- Joins the hip pitch drive of a running robot to its hip roll drive, and carries the whole leg.
- Datum: where the two axes cross. x points outward along the pitch axis, y backward along the roll axis, z up.
- Pitch drive's flange: 46 mm across, face at x = -46. Six M5 threads on a 32 mm circle at 0, 65, 115, 180, 230 and 310° from the top toward the front; two 5 mm drive pins at 32.5 and 147.5°. The fixed pelvis ends at x = -47.5.
- Roll drive: mounting face at y = -34, looking forward; body 77 mm across, reaching back to y = 21. Its 60 mm bearing stands 1.5 proud. The bearing's inner ring, 46.8 across, turns with the 44 mm output flange, which reaches forward to y = -41. Six M4 threads on a 68 mm circle, the first 30° from the top. The next link turns in front of y = -40.
- A six-wire loom leaves the pitch drive's 11 mm bore and runs to the back of the roll drive.
- A cover is screwed on at y = 30, x = -42.6, z = ±16.
- Peak torques: 92 N m pitch, 85 N m roll.
- One shape for both legs; 100 a year.

The two drives stand at right angles, so the load has to turn a corner. A plain angle plate would bend there. I mill the bracket from solid 7075 and let two gussets, 75 mm apart over their outsides, wrap the roll drive with 0.7 mm of air. They tie the front plate to the side pad above and below the drive's axis.

The front plate is 5.5 mm thick and 79 across. A 60.04 recess, 1.46 deep, centres the roll drive and bears on its bearing's outer ring. The drive's face is 76.2 across inside its 0.4 mm chamfer, and has to lie flat within the gussets' 1 mm root radius. So the bore between the gussets is 78.4 mm, which leaves a flat of 76.4. A bore of 77.8 would leave only 75.8, and the drive's edge would ride 0.02 mm up the radius. On the side, a 46 mm recess takes the pitch flange, with 4 mm of metal under the screw heads and two reamed holes for the drive pins.

The loom runs back in a 7 mm groove to two tie holes. The shape is symmetrical above and below, so the other leg uses it turned half round. I estimate 60 to 90 MPa at the corner at peak torque, still to be tested.

CAD program (OpenSCAD, mm):

```openscad
// Hip bracket.

$fn = 96;
eps = 0.01;

HIP_X = 106;
SEAM = 0.5;
NIP = 0.04;  // the bracket bears on the output bearing's outer ring by this much before it lands on the housing
SLIP = 0.04;  // play on a diameter, also the gap for retaining compound
LEAD_IN = 0.4;
PITCH_3 = 0.5;
CLEARANCE_3 = 3.4;
CLEARANCE_4 = 4.5;
CLEARANCE_5 = 5.5;
SUNK_HEAD = 2.24;  // ISO 10642 head, in diameters

PILOT = 1.5;  // the output bearing stands proud and centres the module in its bracket
RECESS = 1;  // the output flange centres the next bracket
GROOVE = 7;  // for a loom
SIX_SCREWS = [0, 65, 115, 180, 230, 310];  // they leave a way for the loom
TWO_PINS = [32.5, 147.5];

// Long drive, for hip roll
LONG_D = 77;
LONG_BEARING = 60;  // outside
LONG_OPENING = 49;  // clear of the inner ring
LONG_PLATE = 5.5;  // thickness of the bracket that carries it and clamps its bearing
LONG_THREAD = 4;
LONG_CIRCLE = 68;
LONG_COUNT = 6;

// Large drive, for hip pitch
LARGE_BORE = 11;  // cable way
LARGE_PLATE = 5.5;
LARGE_THREAD = 5;
LARGE_CIRCLE = 32;
LARGE_FLANGE = 46;
LARGE_PAD = 8;  // thickness of the bracket on its output

PELVIS_X = 53;  // mounting faces of the hip pitch drives
ROLL_Y = -34;  // mounting face of the hip roll drive
HIP_PAD_BACK = 30;
HIP_PAD_HALF = 28;
HIP_CRADLE = 78.4;  // the roll drive's face, 76.2 across, lies on the flat within the cradle's root
HIP_CRADLE_HALF = 37.5;
HIP_CRADLE_ROOT = 1;
HIP_TIE_Y = 26;
TIE_ASIDE = 7;
ROLL_CLOCK = 60;  // the roll drive's socket is turned upward, where the loom has room for its loop
HIP_COVER_SCREWS = [for (z = [-16, 16]) [-42.6, z]];
FAR = 300;

PELVIS_OUT = PELVIS_X + LARGE_PLATE;
back = PELVIS_OUT + SEAM - HIP_X;
front = ROLL_Y - LONG_PLATE;
half = HIP_CRADLE_HALF;
room = HIP_CRADLE / 2;
face = back + LARGE_PAD;
tie = TIE_ASIDE + 2;

function unit(v) = v / norm(v);

// Points of the arc that rounds corner p between its neighbours a and b.
function rounded(a, p, b, r) =
    let (u = unit(a - p), v = unit(b - p),
         h = acos(u * v) / 2,
         c = p + unit(u + v) * r / sin(h),
         s = p + u * r / tan(h) - c,
         sweep = (180 - 2 * h) * (cross(u, v) < 0 ? 1 : -1),
         n = ceil(abs(sweep) / 5))
    [for (k = [0 : n])
        let (t = sweep * k / n)
        c + [s.x * cos(t) - s.y * sin(t), s.x * sin(t) + s.y * cos(t)]];

function xy(c) = [c[0], c[1]];

// A polygon; a third number rounds that corner.
module outline(corners) {
    n = len(corners);
    polygon([for (i = [0 : n - 1])
        let (c = corners[i])
        each len(c) < 3
            ? [c]
            : rounded(xy(corners[(i + n - 1) % n]), xy(c), xy(corners[(i + 1) % n]), c[2])]);
}

// Extrudes a sketch in x, z along y.
module prism_y(start, end) {
    translate([0, end, 0]) rotate([90, 0, 0]) linear_extrude(end - start) children();
}

// A bore upward from z = 0, with a lead-in at its mouth.
module seat(d, depth) {
    rotate_extrude()
        polygon([
            [0, -eps], [d / 2 + LEAD_IN, -eps], [d / 2 + LEAD_IN, 0],
            [d / 2, LEAD_IN], [d / 2, depth], [0, depth]
        ]);
}

// An M3 thread downward from z = 0, with its core hole.
module tapped_hole(depth) {
    thread = 3;
    core = thread - PITCH_3;
    drilled = depth + 3 * PITCH_3;
    rotate_extrude()
        polygon([
            [0, eps], [thread / 2, eps], [thread / 2, -depth], [core / 2, -depth],
            [core / 2, -drilled], [0, -drilled - core / 2 * tan(20)]
        ]);
}

// Where a module is bolted on: opening for the flange, pilot that clamps the bearing, and screws.
module drive_seat() {
    head = SUNK_HEAD * LONG_THREAD;
    sink = (head - CLEARANCE_4) / 2;
    seat(LONG_BEARING + SLIP, PILOT - NIP);
    translate([0, 0, -eps]) cylinder(d = LONG_OPENING, h = LONG_PLATE + 2 * eps);
    for (k = [0 : LONG_COUNT - 1])
        rotate((k + 0.5) * 360 / LONG_COUNT) translate([LONG_CIRCLE / 2, 0, 0]) {
            translate([0, 0, -eps]) cylinder(d = CLEARANCE_4, h = LONG_PLATE + 2 * eps);
            translate([0, 0, LONG_PLATE - sink])
                cylinder(d1 = CLEARANCE_4, d2 = head + 2 * eps, h = sink + eps);
        }
}

// Where a bracket sits on a module's flange: recess, cable hole, sunk screw heads and drive pins.
module output_pad(extra = 0) {
    pad_back = LARGE_PLATE + SEAM;
    top = pad_back + LARGE_PAD + extra;
    flange_top = pad_back + RECESS;
    screw_seat = flange_top + LARGE_THREAD - 1;
    translate([0, 0, pad_back]) seat(LARGE_FLANGE, RECESS);
    translate([0, 0, pad_back - eps]) cylinder(d = LARGE_BORE + 2, h = top - pad_back + eps);
    translate([0, 0, screw_seat])
        cylinder(d = LARGE_CIRCLE + 2 * LARGE_THREAD + 1, h = top - screw_seat);
    for (angle = SIX_SCREWS)
        rotate(angle) translate([LARGE_CIRCLE / 2, 0, pad_back - eps])
            cylinder(d = CLEARANCE_5, h = screw_seat - pad_back + 2 * eps);
    // Reamed, with the lead-in toward the module.
    for (angle = TWO_PINS)
        rotate(angle) translate([LARGE_CIRCLE / 2, 0, flange_top])
            seat(LARGE_THREAD, screw_seat - flange_top + eps);
}

module body() {
    intersection() {
        translate([0, 0, -half]) linear_extrude(2 * half)
            outline([
                [back, front], [0, front], [0, ROLL_Y], [-21, ROLL_Y, 8.5], [-25, -6, 20],
                [face, 19, 8.5], [face, HIP_PAD_BACK], [back, HIP_PAD_BACK]
            ]);
        prism_y(-FAR, FAR)
            outline([
                [back, -HIP_PAD_HALF], [-32, -half, 20], [0, -half],
                [0, half], [-32, half, 20], [back, HIP_PAD_HALF]
            ]);
    }
    prism_y(front, ROLL_Y) circle(d = LONG_D + 2, $fn = 180);
}

difference() {
    body();

    // cradle of the roll drive
    translate([0, ROLL_Y, 0]) rotate([90, 0, 0]) rotate_extrude($fn = 180)
        outline([[0, 0], [room, 0, HIP_CRADLE_ROOT], [room, -FAR], [0, -FAR]]);

    translate([0, ROLL_Y, 0]) rotate([90, 0, 0]) rotate(90 - ROLL_CLOCK) drive_seat();
    translate([PELVIS_X - HIP_X, 0, 0]) rotate([0, 90, 0]) rotate(180) output_pad(extra = LARGE_PAD);

    // groove for the loom
    prism_y(0, HIP_PAD_BACK + eps)
        offset(r = 3.3) offset(delta = -3.3)
            translate([back + RECESS + 1, -GROOVE / 2]) square([-(back + RECESS + 1), GROOVE]);

    // the loom's tie passes behind the groove
    translate([back - eps, 0, -tie]) cube([RECESS + eps, HIP_PAD_BACK + eps, 2 * tie]);
    for (s = [1, -1])
        translate([back - eps, HIP_TIE_Y, s * TIE_ASIDE]) rotate([0, 90, 0])
            cylinder(d = CLEARANCE_3, h = LARGE_PAD + 2 * eps);

    for (p = HIP_COVER_SCREWS)
        translate([p[0], HIP_PAD_BACK, p[1]]) rotate([-90, 0, 0]) tapped_hole(8.5);
}
```
